Field crews drop a 4.3 kg battery into a drone's cradle dozens of times a day, often without looking. A guide on each end plate must lead it in and stop it rattling.

- The battery measures 163 x 90 mm in plan. The end plates' inner faces are 95 mm apart.
- Datum on a plate: the middle of its top screw row. Three screw heads, 5.7 mm across and 1.65 mm proud, sit there and 70 mm to each side; the battery must not touch them.
- The guide is held from behind the 2 mm plate by 2.9 x 9.5 mm tapping screws, 85 mm either side, 36 and 86 mm below.
- Side rails begin 107 mm below. The plate's top edge is 15 mm above.
- A tipped aircraft leans the battery on the guides with 42 N.
- 1,200 a year. Moulds may not need unscrewing cores or more than one slide.

Sliding wear and a lead-in shape point to a moulding, and PA6 is tough and slippery enough. The guide parts at the face that lies on the plate, and pins core the screw holes, so the tool has no slide at all. The shape is symmetrical, so one mould serves both ends.

A 2 mm bar keeps the battery 0.35 mm clear of the screw heads, which sit in 7 mm holes. Two such bars leave 91 mm for the 90 mm battery. The side walls stand 164 mm apart for its 163 mm. That is 0.5 mm of play all round.

Above the plate the walls flare by 11 mm each side over 22 mm of height, so a battery held 11 mm off line sideways still finds its way. The walls are 2.4 mm thick and reach 12 mm from the plate. Leaning with 21 N on each stresses them by about 2 MPa. The screw bosses merge into their outer sides, out of the battery's way.

CAD program (CadQuery, mm):

```python
"""Battery guide. Lines a cradle plate, y up: two flared walls lead the pack's corners down to the rails, and the bar between them keeps it off the hanger screws.
The middle of the plate's top screw row lies at x = 0, y = 371; z = 0 is the face that lies on the plate."""

import cadquery as cq

SIDES = (-1, 1)
ARM_Z = 371
BOX = 40
FRAME_LOW = ARM_Z - BOX / 2
HANGER_HOLES = (-70, 0, 70)
CRADLE_HALF = 89
CRADLE_LOW = 234
CRADLE_TOP = 386
RAIL_H = 30
RAIL_X = CRADLE_HALF - 4
PACK_W = 163
GUIDE_X, GUIDE_T, GUIDE_WALL, GUIDE_DEEP, GUIDE_LIP, GUIDE_FLARE, GUIDE_SCREWS = PACK_W / 2 + 0.5, 2, 2.4, 12, 76, (11, 22), (285, 335)  # 0.5 of play all round the pack
TAPPING_L = 9.5
TAPPING_PILOT = 2.3


def both_sides(half):
    """The corners of one side, and their mirror image in x."""
    return [*half, *[(-x, y) for x, y in reversed(half)]]


def turned(profile, spots):
    """Revolves corners (radius, height) about z, at each of the spots."""
    body = cq.Workplane("XZ").polyline(profile).close().revolve(360, (0, 0, 0), (0, 1, 0)).val()
    return cq.Workplane("XY").pushPoints(spots).eachpoint(lambda loc: body.moved(loc))


GUIDE_SPOTS = [(s * RAIL_X, z) for s in SIDES for z in GUIDE_SCREWS]

low, out, (flare, rise) = CRADLE_LOW + RAIL_H + 0.3, GUIDE_X + GUIDE_WALL, GUIDE_FLARE
top, edge = CRADLE_TOP + rise, CRADLE_HALF
bar_low = FRAME_LOW + 8

guide = (
    cq.Workplane("XY")
    .polyline(both_sides([(GUIDE_LIP, bar_low), (GUIDE_LIP, low), (edge, low), (edge, CRADLE_TOP), (edge + flare - 3, top), (GUIDE_X + flare - 1, top), (GUIDE_X - 1, CRADLE_TOP)]))
    .close()
    .pushPoints([(x, ARM_Z) for x in HANGER_HOLES])
    .circle(7 / 2)
    .extrude(GUIDE_T)
    .edges("|Z")
    .edges(cq.selectors.BoxSelector((-GUIDE_LIP - 1, bar_low - 1, -1), (GUIDE_LIP + 1, bar_low + 1, GUIDE_T + 1)))
    .fillet(4)
)

guide = guide.cut(
    cq.Workplane("YZ")
    .polyline([(CRADLE_TOP - 6, GUIDE_T), (CRADLE_TOP, 0.7), (CRADLE_TOP, GUIDE_T)])
    .close()
    .extrude(GUIDE_X - 1, both=True)
)

wall = (
    cq.Workplane("XY", origin=(0, 0, GUIDE_T))
    .polyline([(GUIDE_X, low + 0.5), (out, low + 0.5), (out, CRADLE_TOP - 1), (out + flare, top - 1), (GUIDE_X + flare, top - 0.5), (GUIDE_X, CRADLE_TOP - 0.5)])
    .close()
    .extrude(GUIDE_DEEP - GUIDE_T, taper=1)
)
guide = guide.union(wall).union(wall.mirror("YZ"))

guide = guide.union(turned([(0, GUIDE_T), (2.8, GUIDE_T), (2.65, TAPPING_L + 1), (0, TAPPING_L + 1)], GUIDE_SPOTS))
guide = guide.cut(turned([(0, 0), (TAPPING_PILOT / 2 + 0.05, 0), (TAPPING_PILOT / 2 - 0.05, TAPPING_L - 1), (0, TAPPING_L - 1)], GUIDE_SPOTS))

result = guide
```
